One of the two jaws of a clamp that holds a grab rail on a bathtub's wall. This one stays with the handle.

- Datum: centre of the handle's seat, a flat face 25.4 mm across. x runs level toward this jaw's pad; drops run down.
- Anchor bolt: M8, upright through the datum.
- Other jaw: slides along x against the underside of this one, and comes as near as x = 83.2 mm.
- Draw bolt: M8 along x, at a drop of 23.5 mm. Its 20 mm washer seats square at x = 90 mm.
- Rubber pad: 112 x 31 x 4 mm, between drops of 71 and 183 mm, facing the handle's side. It must lie flat on an upright wall when pressed.
- Loads: 250 N on the pad's middle; 550 N down through the seat; besides, sideways pulls of 200 N on the handle's grip, 147 mm above the seat, shared by two clamps.
- Wet; hands touch it.
- 60,000 a year.

An L of S355MC strip, 31.75 x 4.76 mm, is pierced, cropped and bent in a die, then deburred, polished and plated. This grade bends to a radius of half its thickness; ordinary structural S355 may crack at 4 mm. The inside radius is 4 mm and the ends are round, for wet hands.

The leg's outer face is at x = 90 mm, which leaves 2 mm between its inner face and the other jaw. Both holes are 9 mm, for M8 with play.

Down to a drop of 50 mm the leg is square, so the draw bolt's head seats flat. Below that it is set in 2 degrees. I estimate that it flexes about as much under 250 N, which brings the pad flat onto the wall.

The weakest section is at the draw bolt's hole: 250 N x 103.5 mm / 86 mm³ = 301 MPa, against a yield of 355. The margin left for sideways pulls is small and needs a load test.

CAD program (CadQuery, mm):

```python
"""Fixed jaw."""

import math

import cadquery as cq

CLEAR_D = 9
BAR_W, BAR_T = 31.75, 4.76
BEND_R = 4  # inside; rounded for the die
CROP_R = 17  # round ends
STRAP_TIP = -21
FIXED_X = 90  # outer face of the fixed leg, which is square where the draw bolt's head seats
TOE_DROP, TOE_L, TOE_IN = 50, 133, 2  # below that seat the leg is set in; it springs back to square as it clamps
DRAW_DROP = 23.5
TOE = cq.Location((FIXED_X - BAR_T / 2, -TOE_DROP, 0), (0, 0, -TOE_IN))


def on_toe(x, y):
    """Point given in the frame of the set-in toe."""
    return (TOE * cq.Location((x, y, 0))).toTuple()[0]


outer_r = BEND_R + BAR_T
set_in = (BEND_R + BAR_T / 2) * math.tan(math.radians(TOE_IN / 2))  # from the corner to each end of its bend
long = BAR_T  # spare length at each end, cropped off below

# Side outline of the bent flat bar, extruded to its width
jaw = (
    cq.Workplane("XY")
    .moveTo(STRAP_TIP - long, 0)
    .lineTo(FIXED_X - outer_r, 0)
    .tangentArcPoint((FIXED_X, -outer_r), relative=False)
    .lineTo(FIXED_X, -TOE_DROP + set_in)
    .tangentArcPoint(on_toe(BAR_T / 2, -set_in)[:2], relative=False)
    .lineTo(*on_toe(BAR_T / 2, -TOE_L - long)[:2])
    .lineTo(*on_toe(-BAR_T / 2, -TOE_L - long)[:2])
    .lineTo(*on_toe(-BAR_T / 2, -set_in)[:2])
    .tangentArcPoint((FIXED_X - BAR_T, -TOE_DROP + set_in), relative=False)
    .lineTo(FIXED_X - BAR_T, -outer_r)
    .tangentArcPoint((FIXED_X - outer_r, -BAR_T), relative=False)
    .lineTo(STRAP_TIP - long, -BAR_T)
    .close()
    .extrude(BAR_W / 2, both=True)
)

# Both ends cropped round
strap, tip = -BAR_T / 2, on_toe(0, -TOE_L)
for end, corner in (((STRAP_TIP, strap, 0), (0, strap, 0)), (tip, on_toe(0, 0))):
    out = cq.Vector(*end) - cq.Vector(*corner)
    plane = cq.Plane(origin=end, xDir=out, normal=out.cross(cq.Vector(0, 0, 1)))
    keep = cq.Workplane(plane).center(-CROP_R, 0).circle(CROP_R).extrude(2 * BAR_T, both=True)
    crop = cq.Workplane(plane).rect(2 * CROP_R, 2 * BAR_W).extrude(BAR_T, both=True).cut(keep)
    jaw = jaw.cut(crop)

# for the anchor bolt and the draw bolt
anchor_hole = cq.Workplane("ZX").circle(CLEAR_D / 2).extrude(-BAR_T)
draw_hole = cq.Workplane("YZ", origin=(FIXED_X, -DRAW_DROP, 0)).circle(CLEAR_D / 2).extrude(-BAR_T)

result = jaw.cut(anchor_hole).cut(draw_hole)
```
